Dirty water from a floor cleaning robot collects in a tank that staff lift out at the top, empty and wash by hand. Datum: the middle of its foot; x along its length, z up.
- It stands in a well 254 x 124 inside, corners of radius 22, widening by 0.6 degrees a side up to z 262. Above that it is free, but for a level sensor that stands 1.3 mm off the long side toward -y, from x -57 to -33 and z 295 to 329.
- It should hold close to 10 L below z 356.
- A 28 mm riser pipe comes up through the floor at x 0, y -0.5. Outside it a foam ring, 34 to 44 mm across, seals against the foot.
- The lid's foam gasket has its lower face at z 377. Four latches, 24 wide, hook on the long sides at x ±48, z 360.
- Two baffles on the lid, 4 thick, stand across it at x ±52 and prop its walls.
- A handle turns on 5 mm pins at both ends, at z 366; it is 275 wide inside. Its arms, 10 wide and 14 deep, come to rest on the tank toward +y, 25 degrees above level.
- Suction: 15 kPa. Full weight: 110 N. 2,000 tanks a year.

Staff wash this tank by hand, so it is one bucket with upright corners of 17.5 mm radius inside. A sharp edge between floor and walls would hold dirt, so it has a radius of 8 mm inside, and 10.5 mm outside to keep the wall even; the baffles' feet are bevelled by 15 mm there and clear it. I mould it in PP, which stands detergent and welds well to a PP riser.

Above its rounded edge the foot is 250 x 120 mm, 2 mm clear of the well, and the sides lean out 0.55 degrees to leave the core. Up to z 356 that gives 10.3 L gross, about 9.8 L after riser and baffles.

Walls are 2.5 mm. Between the baffles 15 kPa gives 0.015 × 104² / 12 / 1.04 = 13 MPa. Small forks on the floor lead the baffles' feet home.

The riser passes through a collar and is welded from below in a vee 32 mm wide, inside the foam ring's contact. The rim ends as a narrow bead that bites 1 mm into the gasket. Below it a flange stiffens the mouth, with catches for the latches and hollow ears for the handle's pins.

The part in CadQuery (millimetres):

```python
"""Waste tank. Its wall ends as a narrow bead in the lid's gasket. The riser passes through its floor, and is welded by hot gas from outside, in a vee that is dressed flush. Drawn at its place in the robot: the middle of the foot is at (0, 75.5, 192)."""

import math
import cadquery as cq

THIN = 2.5
DRAFT = 0.6
SIDES = (1, -1)
LUG_T = 3.5
PIN_PLAY = 0.2
WASTE_X, WASTE_Y, WASTE_Z, WASTE_R = 125, (15.5, 135.5), (192, 570), 20
WASTE_DRAFT = 0.55
FOOT_R = 8  # inside, between floor and walls, so that no dirt stays there
RISER_AT = (0, 75)
RISER_D = 28
BAFFLE_X = 52
BAFFLE_T = 4
BAFFLE_PLAY, RISER_PLAY, RISER_VEE = 0.5, 0.1, 2
BEAD_H, LID_LATCH_X, LID_LATCH_W, LID_CATCH_Z, LID_CATCH = 1.2, 48, 24, 552, 1.2
HANDLE_AXIS = (sum(WASTE_Y) / 2, 558)
HANDLE_X = (137.5, 147.5)
HANDLE_T = 14
HANDLE_REST = 25
LID_PIN = 5


def slope(height, angle=DRAFT):
    return height * math.tan(math.radians(angle))


def waste_outline(z, by=0):
    """The tank's outline at a height, about its middle, offset outward."""
    by += slope(z - WASTE_Z[0], WASTE_DRAFT)
    return (
        cq.Sketch()
        .rect(2 * (WASTE_X + by), WASTE_Y[1] - WASTE_Y[0] + 2 * by)
        .vertices()
        .fillet(WASTE_R + by)
    )


def catch(w, z, root):
    """The ramp and step for a latch of this width, on a wall that lies behind the latch."""
    side = [(-root, z - 0.1), (LID_CATCH + 0.3, z), (LID_CATCH + 0.3, z + 0.6), (0, z + 3.2), (-root, z + 3.3)]
    sides = cq.Workplane("XZ", origin=(0, -root, z)).rect(w / 2, 10).extrude(-(root + 2), taper=1)
    return cq.Workplane("YZ").polyline(side).close().extrude(w, both=True).intersect(sides)


drilled = True

(z0, z1), (ay, az), rest = WASTE_Z, HANDLE_AXIS, math.radians(HANDLE_REST)
flange, ear = z1 - BEAD_H, HANDLE_X[0] - 0.5
stop = ay + (flange - az + HANDLE_T / 2 / math.cos(rest)) / math.tan(rest)
gap, bore = BAFFLE_T / 2 + BAFFLE_PLAY, RISER_D + RISER_PLAY

# it leads a baffle's foot home
fork = (
    cq.Workplane("XZ")
    .polyline([(gap, z0 + 1), (gap + 0.2, z0 + 8), (gap + 7, z0 + 18), (gap + 9, z0 + 18), (gap + 10, z0 + 1)])
    .close()
    .extrude(2, both=True)
    .mirror("YZ", union=True)
    .intersect(cq.Workplane("XY", origin=(0, 0, z0)).rect(40, 2).extrude(18, taper=1))
)

# the handle's ears
ear_bottom = az - 8
widening = slope(flange - THIN - ear_bottom)
tank = cq.Workplane("XY", origin=(0, ay, flange)).rect(2 * ear, 20).extrude(ear_bottom - flange, taper=DRAFT)
tank = tank.cut(
    cq.Workplane("XY", origin=(0, ay, ear_bottom))
    .rect(2 * (ear - LUG_T + widening), 15 + 2 * widening)
    .extrude(flange - THIN - ear_bottom, taper=DRAFT)
)

# the body, with its flange and the handle's stop
tank = tank.union(
    cq.Workplane("XY", origin=(0, ay, z1))
    .placeSketch(waste_outline(z1))
    .extrude(z0 - z1, taper=WASTE_DRAFT)
    .faces("<Z")
    .edges()
    .fillet(FOOT_R + THIN)
)
tank = tank.union(
    cq.Workplane("XY", origin=(0, ay, flange - THIN)).placeSketch(waste_outline(z1, 4)).extrude(THIN)
)
tank = tank.union(
    cq.Workplane("XY", origin=(0, stop, flange - THIN)).box(2 * HANDLE_X[1], 8, THIN, centered=(True, False, False))
)

# a catch below the flange's edge for each of the lid's latches
half = (WASTE_Y[1] - WASTE_Y[0]) / 2 + 4 + slope(z1 - z0, WASTE_DRAFT)
lid_catch = catch(LID_LATCH_W, LID_CATCH_Z, 5)
for turn in (0, 180):
    for s in SIDES:
        tank = tank.union(
            lid_catch.translate((s * LID_LATCH_X, half, 0))
            .rotate((0, 0, 0), (0, 0, 1), turn)
            .translate((0, ay, 0))
        )

# the inside
tank = tank.cut(
    cq.Workplane("XY", origin=(0, ay, z1 + 1))
    .placeSketch(waste_outline(z1 + 1, -THIN))
    .extrude(z0 + THIN - (z1 + 1), taper=WASTE_DRAFT)
    .faces("<Z")
    .edges()
    .fillet(FOOT_R)
)

# the riser's collar and the baffles' forks
tank = tank.union(
    cq.Workplane("XY", origin=(*RISER_AT, z0 + 1)).circle((RISER_D + 4.6) / 2).extrude(16, taper=1)
)
for x in (-BAFFLE_X, BAFFLE_X):
    for y in (ay - 25, ay + 25):
        tank = tank.union(fork.translate((x, y, 0)))

# the riser's bore, with the vee for its weld
tank = tank.cut(
    cq.Workplane("XZ", origin=(*RISER_AT, z0))
    .polyline(
        [
            (0, 0),
            (bore / 2 + RISER_VEE, 0),
            (bore / 2, RISER_VEE),
            (bore / 2 + slope(16), RISER_VEE + 16),
            (0, RISER_VEE + 16),
        ]
    )
    .close()
    .revolve(360, (0, 0, 0), (0, 1, 0))
)

if drilled:
    for s in SIDES:
        tank = tank.cut(
            cq.Workplane("YZ", origin=(s * ear, ay, az)).circle((LID_PIN + PIN_PLAY) / 2).extrude(-s * (LUG_T + 1))
        )

result = tank
```
